Keep salt water and grit out of a greased steering joint, and the grease in, for the life of a van. Heights are from the ball's centre along the stud.

- Housing end: a groove 31 mm in diameter from 6 to 9 mm, then a 33 mm flange up to 10 mm.
- Stud end: a 14.7 mm cylinder from 17.1 to 22 mm, with a 17 mm ridge below it. From 22 mm the stud tapers 1:6.
- A knuckle arm comes down the taper at fitting, and its face stops at 22 mm. The seal must also close against that face.
- The stud turns in the seal and tilts 23° every way, where its neck meets the housing.
- A wire ring clamps each end. Each is 2.5 mm wide, of 0.8 mm wire; inside diameters are 36.3 and 19 mm.
- Air from -30 to +70 °C, ozone, grease inside, stones outside.
- One per joint, for 60,000 joints a year.

Chloroprene stands up to grease, ozone and weather, and stays flexible in the cold. It is injection moulded, with the mould parted round the 38 mm belly and slides forming the two ring grooves.

The boot is moulded with its face at 28 mm, 6 mm beyond the arm. Fitting the arm pushes the cuff back onto the cylinder and against the ridge, so its lip stays pressed on the arm. It also folds the dome, which gives slack for the tilt. The wall is an even 1.2 mm, so it folds without a stiff place.

At the housing end the bead's bore is 30 mm, 0.5 mm a side under the groove. The cuff's bore is 12.8 to 13.6 mm and stretches onto the 14.7 mm cylinder. Each ring lies in a groove 2.5 mm wide between two steps, so it can't walk off as the boot moves.

The part in CadQuery (millimetres):

```python
"""Boot."""

import math

import cadquery as cq

CONE_END, CONE_D, TAPER = 34, 12.7, 1 / 6  # 1:6 cone, for a knuckle arm 16 to 18 thick whose hole opens at 14.7
SHOULDER = 6  # the boot's bead stands on it
GROOVE_D, FLANGE_D, FLANGE_START, FRONT = 31, 33, 9, 10  # low enough for the fitted cuff to swing over it
BOOT_D, BOOT_BELLY, BOOT_EDGE_R, BOOT_SEAM = 38, 12, 0.5, 0.15
WAIST_D = 37.5  # the step that keeps the large ring in its groove
BELLY_RISE, DOME_D, DOME_Z = 2.5, 26, 23.8  # where the dome's tangents from belly and cuff end
BOOT_WALL, FLANGE_GAP = 1.2, 0.2
SQUEEZE = 0.5  # bead and cuff are moulded so much a side under the groove and the stud
BEAD_D, BEAD_LIP_D, BEAD_LIP = 36.5, 38, 1
CUFF_D, CUFF_LIP_D, CUFF_FACE_D, CUFF_LIP, CUFF_END, FACE_LIP = 19.2, 20.5, 17.8, 1.4, 28, 0.4
WIRE_D = 0.8
RING_PITCH = 0.9
RING_TURNS = 1.9
RING_ROOM = RING_TURNS * RING_PITCH + WIRE_D


def cone_r(z):
    return (CONE_D + TAPER * (CONE_END - z)) / 2


bead_r, cuff_r, lip_r, grip_r = BEAD_D / 2, CUFF_D / 2, CUFF_LIP_D / 2, GROOVE_D / 2 - SQUEEZE
bead_lip, cuff_lip, face = SHOULDER + BEAD_LIP, CUFF_END - CUFF_LIP, CUFF_END - FACE_LIP
bead_end, cuff_start, flange_r = bead_lip + RING_ROOM, cuff_lip - RING_ROOM, FLANGE_D / 2 + FLANGE_GAP
waist, belly, root = (WAIST_D / 2, bead_end), (BOOT_D / 2, BOOT_BELLY), (lip_r, cuff_start)
bore = [(cone_r(z) - SQUEEZE, z) for z in (face, cuff_start - BOOT_WALL)]

# Belly and dome, of one thickness, which the knuckle arm pushes into a fold that unrolls as the stud tilts
dome_poles = [belly, (BOOT_D / 2, BOOT_BELLY + BELLY_RISE), (DOME_D / 2, DOME_Z), root]
dome = cq.Edge.makeBezier([cq.Vector(*pole) for pole in dome_poles])
inside = []
for i in range(17):
    point, tangent = dome.positionAt(i / 16), dome.tangentAt(i / 16)
    inside.append((point.x - BOOT_WALL * tangent.y, point.y + BOOT_WALL * tangent.x))

# The arc from the flange runs upright into the inside of the belly
rise, run = BOOT_BELLY - FRONT, inside[0][0] - flange_r
arc_r = (rise**2 + run**2) / (2 * run)
half_angle = math.atan2(rise, arc_r - run) / 2
arc_middle = (
    inside[0][0] - arc_r * (1 - math.cos(half_angle)),
    BOOT_BELLY - arc_r * math.sin(half_angle),
)

outline = (
    cq.Workplane("XY")
    .bezier(dome_poles[::-1])
    .tangentArcPoint(waist, relative=False)
    # Bead, with the groove for the large ring
    .lineTo(bead_r, bead_end)
    .lineTo(bead_r, bead_lip)
    .lineTo(BEAD_LIP_D / 2, bead_lip)
    .lineTo(BEAD_LIP_D / 2, SHOULDER + BOOT_EDGE_R)
    .tangentArcPoint((BEAD_LIP_D / 2 - BOOT_EDGE_R, SHOULDER), relative=False)
    .lineTo(grip_r, SHOULDER)
    .lineTo(grip_r, FLANGE_START)
    .lineTo(flange_r, FLANGE_START)
    .lineTo(flange_r, FRONT)
    .threePointArc(arc_middle, inside[0])
    .spline(inside)
    # Cuff, with the groove for the small ring and a lip that seals on the knuckle arm
    .lineTo(*bore[1])
    .lineTo(*bore[0])
    .lineTo(CUFF_FACE_D / 2 - FACE_LIP, face)
    .lineTo(CUFF_FACE_D / 2, CUFF_END)
    .lineTo(lip_r - BOOT_EDGE_R, CUFF_END)
    .tangentArcPoint((lip_r, CUFF_END - BOOT_EDGE_R), relative=False)
    .lineTo(lip_r, cuff_lip)
    .lineTo(cuff_r, cuff_lip)
    .lineTo(cuff_r, cuff_start)
    .close()
)

sketch = (
    cq.Sketch()
    .face(outline.val())
    # The mould's seam round the belly
    .push([belly])
    .regularPolygon(BOOT_SEAM, 4)
    .reset()
    .clean()
)

result = cq.Workplane("XZ").placeSketch(sketch).revolve(360, (0, 0, 0), (0, 1, 0))
```
